- Joins the shoulder and elbow joints of a table-top robot arm.
- Datum: the shoulder housing's face, z = 0. The elbow housing's face is parallel, at z = 172.
- Shoulder side: recess of 70 mm diameter, 3 deep; ten M4 threads on a 42 mm circle, a 3 mm dowel hole at 20 mm radius, midway between two of them, a 24 mm cable hole.
- Elbow side: an aluminium plug, 80.96 mm in diameter, reaches from that face back to z = 152. It has sixteen radial M4 threads at z = 163, evenly spaced, with the shoulder dowel's direction midway between two.
- A silicone band, 18 mm wide, 87 mm inside and 1.2 thick, covers the screws at the elbow.
- Both housings are about 90 mm across; the outside should run flush with them.
- Peak bending 107 N m. A wire bundle runs inside.
- The arm must part at the elbow so that the shoulder's screws can be reached.
- Splashed and wiped. 800 a year.

An extruded tube would need a separate floor and another joint. Cast in A356 with its floor, the tube is one piece; a gravity die with a sand core suits 800 a year.

The wall is 4.5 mm, from 90 mm outside to 81 inside. At the 107 N m peak, bending is 107,000 / 24,600 mm³ = 4.3 MPa in the plain wall and roughly twice that at the row of screw holes, so stress doesn't decide it.

The floor is 8 mm thick at its ten M4 holes. A 69.96 mm spigot seats in the recess, and the outer rim stands 0.2 mm clear, so only one face bears. The worst screw sees about 4 × 107 / (10 × 0.042) = 1.0 kN. The wires pass over both edges of the cable hole, at z = -3 and z = 5, and turning alone would leave these sharp, so each has a 1 mm chamfer.

At the elbow the bore is turned to 81 mm and ends on a step that stops the plug at z = 152. Sixteen countersunk holes take the radial screws; with these out, the tube opens and a long key reaches the floor. The last 17.5 mm are turned down to 88 mm, so the stretched band grips and lies almost flush.

Dry joints wouldn't keep splashes out: the rim is open by 0.2 mm at the shoulder, and at the elbow the band covers a 0.5 mm gap but doesn't seal it. So the spigot's face is fitted with flange sealant, in an unbroken ring outside the screws. At the elbow the radial screws' heads are bedded in neutral silicone, as water can creep under the band to their holes, and a bead of the same fills the gap. It cures before the band goes on, so the band still comes off; the bead is cut when the arm is parted, and laid anew when it is closed.

CAD program (CadQuery, mm):

```python
"""Upper arm tube."""

import cadquery as cq

UPPER_ARM = 280
CLEAR = {4: 4.5}
SUNK_HEAD, SUNK_BELOW = {4: 9}, 0.2
SLIP = 0.04
EDGE = 0.5
PIN_FIT = 0.02
STOCK = 1.5
RECESS = 3
DOWEL_D = 3
DOWEL_PRESS = DOWEL_D - PIN_FIT
RELIEF_H = 0.5

# The large joint
D = 90  # barrel
BRANCH = 54
CABLE_HOLE = 24
END_PCD = 42  # screws of a tube end
FLANGE_D = 70
FLANGE_SCREW = 4
FLANGE_N = 10
FLANGE_PCD = 40

ARM_L = UPPER_ARM - 2 * BRANCH
BAND_W = 18
ARM_SEAT = 81
BAND_SEAT = 88
ROW_SCREWS = 16
PLUG_L = 20
PLUG_FLOOR = 5
RIM_GAP = 0.2
SPOT_LAND = 4

LENGTH = ARM_L - RELIEF_H
SEAT_Z = ARM_L - PLUG_L


def chamfered(outline):
    """Corners (diameter, z) or (diameter, z, chamfer) of a turned piece, as points (radius, z)."""
    corners, points = [cq.Vector(c[0] / 2, c[1]) for c in outline], []
    for k, (corner, given) in enumerate(zip(corners, outline)):
        beside = corners[k - 1], corners[(k + 1) % len(corners)]
        points += [corner + (other - corner).normalized() * given[2] for other in beside] if len(given) > 2 else [corner]
    return [(p.x, p.y) for p in points]


def tube_room():
    """The cored hollow; it leaves stock at the seat, on the floor and in the cable hole."""
    floor, past, corner = PLUG_FLOOR + STOCK, 2 * STOCK, 4
    seat_r, neck_r, hole_r = ARM_SEAT / 2, ARM_SEAT / 2 - STOCK, CABLE_HOLE / 2 - STOCK
    return (
        cq.Workplane("XZ")
        .moveTo(0, -RECESS - past)
        .lineTo(hole_r, -RECESS - past)
        .lineTo(hole_r, floor)
        .lineTo(seat_r - corner, floor)
        .tangentArcPoint((corner, corner), relative=True)
        .lineTo(seat_r, SEAT_Z - 10)
        .lineTo(neck_r, SEAT_Z - 4)
        .lineTo(neck_r, LENGTH + past)
        .lineTo(0, LENGTH + past)
        .close()
        .revolve(360, (0, 0), (0, 1))
    )


def tube_outline():
    """Both edges of the cable hole are chamfered for the wires. The spigot's face takes flange sealant, the gap at the open end neutral silicone."""
    spigot, spot = FLANGE_D - SLIP, END_PCD + 2 * SPOT_LAND
    return [
        (CABLE_HOLE, -RECESS, 1),
        (spigot, -RECESS, EDGE),
        (spigot, RIM_GAP),
        (D, RIM_GAP, 0.3),
        (D, ARM_L - BAND_W),
        (BAND_SEAT, ARM_L - BAND_W),
        (BAND_SEAT, LENGTH, 0.3),
        (ARM_SEAT, LENGTH, EDGE),
        (ARM_SEAT, SEAT_Z),
        (spot, SEAT_Z),
        (spot, PLUG_FLOOR),
        (CABLE_HOLE, PLUG_FLOOR, 1),
    ]


def floor_holes():
    floor = cq.Workplane("XY", origin=(0, 0, -RECESS))
    screws = (
        floor.polarArray(END_PCD / 2, 180 / FLANGE_N, 360, FLANGE_N)
        .circle(CLEAR[FLANGE_SCREW] / 2)
        .extrude(PLUG_FLOOR + RECESS)
    )
    dowel = (
        cq.Workplane("XY", origin=(FLANGE_PCD / 2, 0, -RECESS))
        .circle(DOWEL_PRESS / 2)
        .extrude(PLUG_FLOOR + RECESS)
    )
    return screws.union(dowel)


def band_screws(d, depth):
    """Countersunk holes round the band, each drilled inward from its seat."""
    hole_r, head_r, over = CLEAR[d] / 2, SUNK_HEAD[d] / 2 + SUNK_BELOW, 1
    screw = (
        cq.Workplane("XY")
        .polyline([(-depth, 0), (-depth, hole_r), (hole_r - head_r, hole_r), (over, head_r + over), (over, 0)])
        .close()
        .revolve(360, (0, 0), (1, 0))
        .val()
    )
    return (
        cq.Workplane("XY", origin=(0, 0, ARM_L - BAND_W / 2))
        .polarArray(BAND_SEAT / 2, 180 / ROW_SCREWS, 360, ROW_SCREWS)
        .eachpoint(lambda place: screw.moved(place), True)
    )


tube = (
    cq.Workplane("XZ")
    .polyline(chamfered(tube_outline()))
    .close()
    .revolve(360, (0, 0), (0, 1))
    .cut(tube_room())
    .cut(floor_holes())
    .cut(band_screws(4, 6))
)

result = tube
```
